This box houses the air logic of a lifting arm, about 6 kg of valves with their plate. Datum: middle of the back, seen from the front.

- It hangs on four M8 screws at ±70, ±150.
- Inside, a 270 × 300 mm plate stands on four press-in standoffs at ±124, ±140. Valves and tubes reach 140 mm forward of the back.
- Tubes leave 70 mm forward of the back. Floor: an M32 gland at x = 50 and a tube at −90. Right wall: five tubes from y = −20 to 140, 40 apart. Roof: an M22 exhaust fitting at x = 20.
- Some valves exhaust into the box, so a 66 × 76 mm snap-in vent goes low in the left wall.
- The lid slips over the front rim and is screwed to the roof at ±100.

Dry indoor use; 120 a year.

A tray of 1.5 mm DC01 suits 120 a year: the laser cuts every hole in the flat, and four bends finish it without tooling of its own. Powder coating follows.

At 310 × 380 mm the box leaves about 18 mm beside the valve plate and 38 mm above and below it, where the gland and exhaust nuts sit. The walls are 145 mm deep, 5 mm more than the tallest tube.

The corners are not welded. A seam of about 2 mm stays open at each, which is acceptable indoors, as the box breathes through its vent anyway.

Tube holes are 16 mm for grommets. The standoffs get 7.1 mm holes and the lid's two clinch nuts 5.4 mm, 12 mm behind the rim, so no thread is cut in thin sheet.

The exhaust hole is 22.5 mm. At 22 mm, the M22 thread's own size, 0.08 mm of powder on its edge would leave about 21.84 mm for a thread of up to 21.97 mm. The M32 gland has the same 0.5 mm of play.

The part in FreeCAD (millimetres):

```python
"""Control box."""

import FreeCAD as App
import Part
from FreeCAD import Vector

CLEAR = {4: 4.5, 5: 5.5, 6: 6.6, 8: 9, 10: 11, 16: 18}
BOX_W = 310
BOX_H = 380
BOX_D = 145
SHEET_T = 1.5
BEND_R = 1.5
BOX_SCREW = (70, 150)
LID_SCREW_X = 100
LID_SCREW_Z = 133
CLINCH_HOLE = 5.4
VENT_W, VENT_H, VENT_Y, VENT_Z = 66, 76, -140, 75
GLAND_X, GLAND_Z, GLAND_HOLE, EXHAUST_X, EXHAUST_HOLE = 50, 70, 32.5, 20, 22.5  # M32 and M22, with room for the powder
TUBE_HOLE, BRAKE_TUBE_X, SIDE_TUBE_Y = 16, -90, (-20, 20, 60, 100, 140)
STANDOFF_HOLE = 7.1
STANDOFF_AT = (124, 140)
CORNERS = [(1, 1), (-1, 1), (-1, -1), (1, -1)]
SIDES = (-1, 1)


def corners(x, y):
    return [(sx * x, sy * y) for sx, sy in CORNERS]


def rounded_block(width, length, height, radius, z):
    """A block standing on z, with its two bottom edges along y rounded."""
    block = Part.makeBox(width, length, height, Vector(-width / 2, -length / 2, z))
    edges = [e for e in block.Edges
             if abs(e.CenterOfMass.z - z) < 0.001 and abs(e.CenterOfMass.x) > 1]
    return block.makeFillet(radius, edges)


def channel(width, depth, length):
    """A sheet folded to a U, open toward +z and running along y."""
    outside = rounded_block(width, length, depth, BEND_R + SHEET_T, 0)
    inside = rounded_block(width - 2 * SHEET_T, length + 20, depth + 20, BEND_R, SHEET_T)
    return outside.cut(inside)


FOLD = BEND_R + SHEET_T
BOX_WALL_HOLES = [
    *[((0, 1), s * LID_SCREW_X, LID_SCREW_Z, CLINCH_HOLE) for s in SIDES],
    ((0, -1), GLAND_X, GLAND_Z, GLAND_HOLE), ((0, -1), BRAKE_TUBE_X, GLAND_Z, TUBE_HOLE), ((0, 1), EXHAUST_X, GLAND_Z, EXHAUST_HOLE),
    *[((1, 0), y, GLAND_Z, TUBE_HOLE) for y in SIDE_TUBE_Y]]


def on_wall(width, height, way, along, depth):
    """A point on the outside of a tray's wall."""
    if way[0]:
        return Vector(way[0] * width / 2, along, depth)
    return Vector(along, way[1] * height / 2, depth)


side_walls = channel(BOX_W, BOX_D, BOX_H - 2 * FOLD)
end_walls = channel(BOX_H, BOX_D, BOX_W - 2 * FOLD)
end_walls.rotate(Vector(0, 0, 0), Vector(0, 0, 1), 90)
tray = side_walls.fuse(end_walls).removeSplitter()

cuts = []
for x, y in corners(*BOX_SCREW):
    cuts.append(Part.makeCylinder(CLEAR[8] / 2, 3 * SHEET_T, Vector(x, y, -SHEET_T)))
for x, y in corners(*STANDOFF_AT):
    cuts.append(Part.makeCylinder(STANDOFF_HOLE / 2, 3 * SHEET_T, Vector(x, y, -SHEET_T)))
for way, along, depth, d in BOX_WALL_HOLES:
    outward = Vector(way[0], way[1], 0)
    start = on_wall(BOX_W, BOX_H, way, along, depth) + outward * SHEET_T
    cuts.append(Part.makeCylinder(d / 2, 3 * SHEET_T, start, outward * -1))
vent = on_wall(BOX_W, BOX_H, (-1, 0), VENT_Y, VENT_Z)
cuts.append(Part.makeBox(4 * SHEET_T, VENT_W, VENT_H, vent - Vector(2 * SHEET_T, VENT_W / 2, VENT_H / 2)))

result = tray.cut(cuts)
Part.show(result)
```
